A chain guard is a shallow pan: a flat face with this part as its side wall, set against a fixed band on the conveyor.

- Outline, outside, from the lower shaft's axis: a flat foot 144 mm wide, 91 below, its corners rounded to 30; hips at 35 below, 114.7 out, rounded to 60; sides leaning in at 8.3°; a top arc of 72 radius, centred 252.8 above. It must be flush with the band.
- The lower shaft's end stands 59.5 mm beyond the band's front edge and must be covered.
- Four M6 screws enter square to the leaning sides, 10.5 mm beyond the band's edge, at heights 72 and 232. Their nuts are on fixed lugs whose outer faces lie 2 mm inside the outline.
- The guard comes off to oil the chain, so it should be light and go back on without force.
- It is painted hanging, once the face is on.

Light and easy to refit means thin sheet and loose holes. The rim is one strip of 1.5 mm S235, about 1.08 m round and 109.5 wide, laser-cut with its holes, rolled to the outline and closed by a weld. It weighs about 1.4 kg.

It stops 1.5 mm short of the band. That seam takes up the errors of two rolled hoops, which would never meet cleanly edge to edge. From there the strip runs well past the shaft's end to the face.

Since the lugs lie 2 mm inside the outline and the sheet is 1.5, the rim slips over them with 0.5 mm to spare and its flat sides spring in as the screws tighten. The screw holes are slots, 10 mm along the side and 7 across, centred 9 mm from the open edge. They forgive height errors in the rolling. A 5 mm hole high on one side takes the hook for painting.

The model, in build123d:

```python
"""Guard rim. Origin: on the lower shaft's axis, at the edge that meets the face; x points to the band, z up.
The constants BACK_X, BAND_X, GUARD_X, GUARD_SCREW_X and HANG_HOLE_X count from the conveyor's middle."""

import math
from build123d import *

SIDES = (-1, 1)
WIDTH = 451
LIGHT = 1.5
SIDE_X = WIDTH / 2
RAIL_W = 40
CENTRES = 252.8
BACK_X, GUARD_X, BAND_W, GUARD_SEAM = -SIDE_X - RAIL_W, -388, 10, 1.5  # the rim stops short of the band by that seam
BAND_X = BACK_X - BAND_W
GUARD_DEPTH = BAND_X - GUARD_SEAM - GUARD_X
GUARD_TOP_R, GUARD_TAPER = 72, 8.3
GUARD_HIP_Z, GUARD_HIP_R, GUARD_FOOT_Z, GUARD_FOOT_W, GUARD_FOOT_R = -35, 60, -91, 144, 30
GUARD_SCREW_X = -286
GUARD_SCREW_ZS = (72, 232)
GUARD_SLOT = (10, 7)
HANG_HOLE_D, HANG_HOLE_X, HANG_HOLE_Z = 5, -290, 257  # the guard hangs by it to be painted


def guard_half_width(z):
    """Of the guard's slanted sides, at a height over the lower shaft's axis."""
    return GUARD_TOP_R / math.cos(math.radians(GUARD_TAPER)) + (CENTRES - z) * math.tan(math.radians(GUARD_TAPER))


def guard_outline(inset=0.0):
    hip, apex = guard_half_width(GUARD_HIP_Z), CENTRES + GUARD_TOP_R / math.sin(math.radians(GUARD_TAPER))
    with BuildSketch() as outline:
        Polygon((-GUARD_FOOT_W / 2, GUARD_FOOT_Z), (GUARD_FOOT_W / 2, GUARD_FOOT_Z), (hip, GUARD_HIP_Z), (0, apex), (-hip, GUARD_HIP_Z), align=None)
        for z, radius in ((apex, GUARD_TOP_R), (GUARD_HIP_Z, GUARD_HIP_R), (GUARD_FOOT_Z, GUARD_FOOT_R)):
            fillet(outline.vertices().filter_by_position(Axis.Y, z - 0.1, z + 0.1), radius)
        if inset:
            offset(amount=-inset)
    return outline.sketch


def on_guard_side(x, side, z):
    """On the rim's outer face, z pointing outward."""
    return Location((x, side * guard_half_width(z), z), (side * (GUARD_TAPER - 90), 0, 0))


def guard_screw_places(x):
    return [on_guard_side(x, side, z) for side in SIDES for z in GUARD_SCREW_ZS]


def across(x=0.0):
    """The plane of (y, z) at that x."""
    return Plane.YZ.offset(x)


CUT = Mode.SUBTRACT


def guard_hoop(t, width):
    with BuildPart() as part:
        with BuildSketch(across()):
            add(guard_outline())
            add(guard_outline(t), mode=CUT)
        extrude(amount=width)
    return part.part


edge = GUARD_X + LIGHT
with BuildPart() as part:
    add(guard_hoop(LIGHT, GUARD_DEPTH - LIGHT))
    with BuildSketch(*guard_screw_places(GUARD_SCREW_X - edge)):
        SlotOverall(*GUARD_SLOT, rotation=90)  # under the screws' heads
    extrude(amount=2 * LIGHT, both=True, mode=CUT)
    with Locations(on_guard_side(HANG_HOLE_X - edge, -1, HANG_HOLE_Z)):
        Hole(HANG_HOLE_D / 2, 2 * LIGHT)

result = part.part
```
